Two runners carry a 1.35 kg battery into an aircraft's narrowing nose and leave a channel for wires beneath it. Dimensions: x forward from the propeller, z up from the thrust line, y from the centre plane.

- Battery: 146 mm long, underside at z −29. Loaded through the hatch, it spans x 787 to 933; when home, x 919 to 1065.
- The runners stand on a tray whose top is z −38. At the runners it ends at x 1040, against a hoop 3 mm thick that lets them through down to z −38.1. The tray is 3 mm thick and has openings of 14.2 × 3.2 mm at x 850 and 990, y ±19.
- Beyond the tray the nose closes in: at x 1068 and y 20, the shell's inside is at about z −35.
- The nose frame, x 1065 to 1068, rests on the runners' front ends.
- Landing load: 4 g on the battery, 27 N for each runner.
- 300 a year.

Each runner is a straight edge on a flat web, so I laser-cut it from 3 mm plywood and stand it upright. Two tabs, 14 mm long, drop into the tray's openings and set its position before it is glued.

The rail is 9 mm high, from the tray to the battery, which leaves the wire channel between the pair. It runs from x 790 to 1068, so the pack is carried over nearly its whole length from the moment it is set down.

Past the tray the rail can't stay 9 mm high: at z −38 its lower edge would run into the shell. It therefore tapers between x 1045 and 1063 to a 3 mm tongue with its underside at z −32, about 3 mm clear. That end projects 28 mm beyond the tray. It carries about 4.6 N of the battery, which gives roughly 1.4 MPa where it leaves the tray, even without help from the hoop.

The part in CadQuery (millimetres):

```python
"""Battery rail. Two of them carry the battery into the nose; the leads of lamp and forward camera lie between them.
Drawn lying flat: x is the aircraft's x, y the aircraft's z, and the thickness runs along z."""

import cadquery as cq

PLY = 3
FRONT_HOOP_X = 1040
NOSE_FRAME_X = 1065
FLOOR_Z = -38
TAB = 14
BATTERY_Z = -29
RAIL_FROM = 790
RAIL_TABS = (850, 990)

end = NOSE_FRAME_X + PLY
rail = (
    cq.Workplane("XY")
    .polyline([
        (RAIL_FROM, FLOOR_Z),
        (FRONT_HOOP_X + PLY + 2, FLOOR_Z),
        (NOSE_FRAME_X - 2, BATTERY_Z - PLY),
        (end, BATTERY_Z - PLY),
        (end, BATTERY_Z),
        (RAIL_FROM + 8, BATTERY_Z),
        (RAIL_FROM, FLOOR_Z + 4),
    ])
    .close()
    .extrude(PLY)
)
tabs = (
    cq.Workplane("XY")
    .pushPoints([(x, FLOOR_Z - PLY / 2) for x in RAIL_TABS])
    .rect(TAB, PLY)
    .extrude(PLY)
)

result = rail.union(tabs)
```
